A plug for the foot's pressure sensors sits in a window through the ankle bracket of a walking exoskeleton. Shoes, door frames and crutch tips knock against that side, so the plug needs covering.

Positions are from the ankle's axis, forward and down:
- the window runs from 51 to 75 down, and from 19 behind to 24 ahead at its widest;
- four M3 threads in the bracket: 19 behind and 13 ahead, both 43 down; 26 behind, 79 down; 35 ahead, 85 down;
- the bracket's flat side face ends at the foot plate, 93 down, where it reaches 32 behind. It is about 44 wide at 37 down. Its front edge stands about 21 ahead as far as 50 down, then sweeps forward to about 44 ahead at 78 down; its rear edge is 26 behind at 60 down.

The cover must stay on that face, and come off to reach the plug. It carries no working load. 40 a year.

With no load but knocks, a flat sheet is enough. I cut it by laser from 0.91 mm 5052, which dents where a brittle cover would crack, and anodise it black.

Its outline follows the bracket's side face just inside the edge, from 37 to 91 mm below the axis, and stops 41 mm ahead of it, so no rim stands out to catch a lace or a trouser leg. The lower edge stays 2 mm above the foot plate, and the cover can be lifted off without loosening the plate. The corners are rounded.

The four 3.4 mm holes surround the window, which keeps the thin sheet flat against the bracket on every side. Such thin sheet can't keep a screw stretched, so the screws should be the kind with a locking patch.

The part in build123d (millimetres):

```python
"""Ankle cover."""

from build123d import *

THIN = 0.91
CLEARANCE = {3: 3.4, 4: 4.5, 5: 5.5, 6: 6.6}
UP = (0, 0, 1)
FORE = (1, 0, 0)
OUT = (0, 1, 0)
SOLE_TOP = -93
ANKLE_COVER_SCREWS = [(-19, -43), (13, -43), (-26, -79), (35, -85)]


def outline(*corners):
    """A sketch through corners (x, y) or (x, y, radius)."""
    points = [c[:2] for c in corners]
    turn = sum(a[0] * b[1] - a[1] * b[0] for a, b in zip(points, points[1:] + points[:1]))
    with BuildSketch() as sk:
        Polygon(*(points if turn > 0 else points[::-1]), align=None)
        for c in corners:
            if len(c) > 2 and c[2]:
                fillet(sk.vertices().sort_by_distance((c[0], c[1], 0))[0], c[2])
    return sk.sketch


def discs(d, *centres):
    with BuildSketch() as sk:
        with Locations(*(centres or [(0, 0)])):
            Circle(d / 2)
    return sk.sketch


def slab(sketch, axis, a, b, mode=Mode.ADD):
    """Extrudes a sketch from a to b along x (drawn in y, z), y (drawn in x, z) or z (drawn in x, y)."""
    plane, way = {"x": (Plane.YZ.offset(a), FORE), "y": (Plane.XZ.offset(-a), OUT), "z": (Plane.XY.offset(a), UP)}[axis]
    extrude(plane * sketch, b - a, dir=way, mode=mode)


def cut(sketch, axis, a, b):
    slab(sketch, axis, a, b, Mode.SUBTRACT)


with BuildPart() as p:
    slab(outline((-31, SOLE_TOP + 2, 3), (41, SOLE_TOP + 2, 3), (41, -78, 3), (20, -60, 20), (19.5, -37, 3), (-23.5, -37, 3), (-25.5, -60, 30)), "y", 0, THIN)
    cut(discs(CLEARANCE[3], *ANKLE_COVER_SCREWS), "y", 0, THIN)

result = p.part
```
